Lid for the filler of a drone's spray tank, opened at every refill by a wet, gloved hand.

Heights count from the tank's surface at the neck's foot. The HDPE neck is 27 mm high, with a 90 mm mouth and an outside thread of 104 mm by 4 mm pitch that runs from the rim down to 5 mm. A foam ring, 104.6 x 90 mm and 3 mm thick, seals on the rim and should be squeezed to 2 mm. A push-in breather valve needs a 12 mm hole through 3 mm of wall, in the middle.

The lid should come off in fewer than three turns, and must not leak when the liquid surges. Crop chemicals, sun, 0 to 40 °C. Each tank has two fillers, so 2,000 lids a year.

Few turns means little thread. It runs only from 16 to 25 mm above the tank, so the lid is free after (27 - 16) / 4 = 2.75 turns, yet more than two pitches carry it when closed. Below the thread a plain skirt reaches down to 1 mm and covers the neck.

PP resists the chemicals and is easily moulded. Plain PP turns brittle in the sun, so the lid needs a black, UV-stabilised grade. An unscrewing core would make the mould dear for 2,000 a year, so the blank comes out plain, and the thread and the seal's seat are cut on a lathe.

The lid is 3 mm thick. Its inner face lies 29 mm up, 2 mm over the rim, which squeezes the foam by a third. Six lobes stand out to about 124 mm across for a gloved grip; they are hollow from above, so they don't sink. Six ribs stiffen the top, and a low ring surrounds the breather's hole.

The model, in build123d:

```python
"""Filler cap."""

from build123d import *

CUT = Mode.SUBTRACT
PITCH = {3: 0.5, 4: 0.7, 5: 0.8, 6: 1, 8: 1.25, 10: 1, 30: 2, 104: 4}  # thread pitch by diameter; the lid's is 104 x 4
NECK_THREAD = 104
NECK_H = 27
SEAL_T = 2
LID_WALL = 3
CAP_WALL = 3.4
CAP_THREAD = (16, 25)
LOBE_Z = 11


def outline(corners, plane=Plane.XY):
    """A sketch through corners (u, v), or (u, v, radius) where rounded."""
    with BuildSketch(mode=Mode.PRIVATE) as sketch:
        Polygon(*[c[:2] for c in corners], align=None)
        for corner in corners:
            if len(corner) > 2:
                fillet(sketch.vertices().sort_by_distance((*corner[:2], 0))[0], corner[2])
    face = sketch.sketch.face()
    return plane * (face if face.normal_at().Z > 0 else -face)


def turned(profile, place=Location(), mode=Mode.ADD):
    """A profile of (radius, z) revolved about z."""
    add(place * Solid.revolve(outline(profile, Plane.XZ), 360, Axis.Z), mode=mode)


blank = False

r, out, top = NECK_THREAD / 2, NECK_THREAD / 2 + CAP_WALL, NECK_H + SEAL_T + LID_WALL
with BuildPart() as cap:
    bore = r - 0.54 * PITCH[NECK_THREAD] * blank
    band = [(out - 0.9, 1), (out - 0.8, 6), (out + 0.1, 6.5), (out + 0.2, LOBE_Z)]
    turned([(bore + 0.17 * blank, CAP_THREAD[0]), (r + 0.5, CAP_THREAD[0]), (r + 0.7, 1), *band, (out, top - 1), (out - 1, top), (6, top), (6, top - LID_WALL), (bore, top - LID_WALL)])
    with BuildSketch(Plane.XY.offset(LOBE_Z)):
        with PolarLocations(out + 2.2, 6):
            RectangleRounded(9, 20, 2)
    extrude(amount=top + 4 - LOBE_Z, taper=1)
    with BuildSketch(Plane.XY.offset(top + 4).rotated((180, 0, 0))):
        with PolarLocations(out + 2.2, 6):
            RectangleRounded(4.4, 16, 1)
    extrude(amount=top + 2 - LOBE_Z, taper=0.6, mode=CUT)
    with BuildSketch(Plane.XY.offset(top - 0.5)):
        with PolarLocations(35, 6):
            Rectangle(38, 2.4)
    extrude(amount=3, taper=2)
    turned([(14.5, top - 1), (17.5, top - 1), (17, top + 3), (15, top + 3)])

result = cap.part
```
